Two joints of a demolition arm need a bushed barrel that is welded into a boom and swings on a 35 mm pin between fork plates 130 mm apart. Each end takes a pressed bush, 39 mm outside and 26 long including its 2 mm flange, then a 1 mm shim; 0.8 mm of end play is left in all. In one boom the barrel passes through two 12 mm steel plates whose outer faces are 124 mm apart. In the other it crosses the end of a steel tube 100 wide and 80 deep, and must stay within that depth. The joint carries up to 92 kN in shocks, is greased through its pin, and works in concrete dust. The yearly need is 300.

The fork fixes the length: 130 less two flanges, two shims and the play is 123.2 mm. In the plated boom its ends then lie 0.4 mm inside the plates' outer faces.

The outside is 68 mm. That leaves a wall of 14.5 mm round the bushes, enough to take a weld, and 6 mm of the tube's depth above and below. Each bush sees 46,000 / (35 × 26) = 51 MPa.

S355 hollow bar welds to both booms and needs little turning. Welding pulls the bore out of true, so the 39 mm seats are bored afterwards. One bore runs right through, which keeps them in line and leaves a ring of space between the bushes for grease. Chamfers of 1 mm at the bore's ends lead the bushes in, and the outer rims have the same.

CAD program (CadQuery, mm):

```python
"""Wide boss."""

import cadquery as cq

BUSH_D = 39
BUSH_FLANGE_T = 2
END_PLAY = 0.8
SHIM_T = 1
WIDE_GAP = 130
EYE_D = 68
LEAD_IN = 1


def sleeve(inside, outside, length, edge):
    """A ring standing on z = 0, with its edges chamfered."""
    return (
        cq.Workplane("XY")
        .circle(outside / 2)
        .circle(inside / 2)
        .extrude(length)
        .edges("%CIRCLE")
        .chamfer(edge)
    )


def eye_length(gap):
    return gap - 2 * (BUSH_FLANGE_T + SHIM_T) - END_PLAY


length = eye_length(WIDE_GAP)

result = sleeve(BUSH_D, EYE_D, length, LEAD_IN).translate((0, 0, -length / 2))
```
